A driver holds the steering wheel lock by the free end of its tube, often with damp hands, and pulls with up to 40 N to set it. Design the handhold.

The tube is steel, 22 mm across, with an open end. Taking that end as x = 0, the last 83 mm are bare; beyond them a soft skin makes the tube 25 mm across, and the handhold should butt against it. The tube must be closed against dirt, because a greased rod slides inside it, though never as far as the handhold. Someone may also wrench the end sideways with 250 N. It stays in the car in heat and frost. Fit it last, by pushing it on from the end. 100,000 a year.

A soft sleeve that is stretched over the tube needs no glue or screw. It is injection moulded in TPE, in two mould halves with a core pin for the bore.

The bore is 21.2 mm on a 22 mm tube, a stretch of about 4%, and a wider lead-in starts it over the tube's edge. The length is 86 mm: 83 mm on the tube and a 3 mm end wall that keeps dirt out.

At 30 mm across it fills the hand and stands 2.5 mm above the neighbouring skin. The wall is 4.4 mm. Three ring grooves and eight lengthwise ones divide the surface into blocks, which give damp fingers edges to hold. They are 0.8 mm deep at most, so the soft part can spring out of the mould, and at least 3.6 mm of wall stays under them. The free end is rounded by 5 mm.

The part in CadQuery (millimetres):

```python
"""Grip. Here x = 0 is its mouth, which butts against the skin; the tube's free end comes at x = 83."""

import cadquery as cq

tube_d = 22
grip_d = 30
grip_l = 86
grip_end, grip_stretch = 3, 0.8
grip_collar, block_l, block_rings, blocks_round, groove_w, groove_depth = 8, 25, 3, 8, 3, 0.8


def turned(outline):
    """A round piece from its half section in the XZ plane."""
    return cq.Workplane("XZ").polyline(outline).close().revolve(360, (0, 0, 0), (1, 0, 0))


def grip_bore():
    """Smaller than the tube that it is stretched over, with a lead-in."""
    r, end = (tube_d - grip_stretch) / 2, grip_l - grip_end
    return turned([(0, 0), (0, r + 1), (0.5, r + 1), (2.5, r), (end, r), (end, 0)])


r = grip_d / 2
grip = cq.Workplane("YZ").circle(r).extrude(grip_l)
grip = grip.faces(">X").edges().fillet(5)
grip = grip.faces("<X").edges().fillet(1)

# grooves around the grip
wide = groove_w / 2 + groove_depth
narrow = wide - 2 * groove_depth
ring = turned([
    (grip_collar - narrow, r - groove_depth),
    (grip_collar + narrow, r - groove_depth),
    (grip_collar + wide, r + groove_depth),
    (grip_collar - wide, r + groove_depth),
])
for k in range(block_rings):
    grip = grip.cut(ring.translate((k * block_l, 0, 0)))

# grooves along the grip, slightly shallower
depth = groove_depth - 0.1
narrow = wide - 2 * depth
groove = (
    cq.Workplane("YZ", origin=(grip_collar, 0, 0))
    .polyline([(r - depth, -narrow), (r + depth, -wide), (r + depth, wide), (r - depth, narrow)])
    .close()
    .extrude(grip_l)
)
for k in range(blocks_round):
    grip = grip.cut(groove.rotate((0, 0, 0), (1, 0, 0), k * 360 / blocks_round))

result = grip.cut(grip_bore())
```
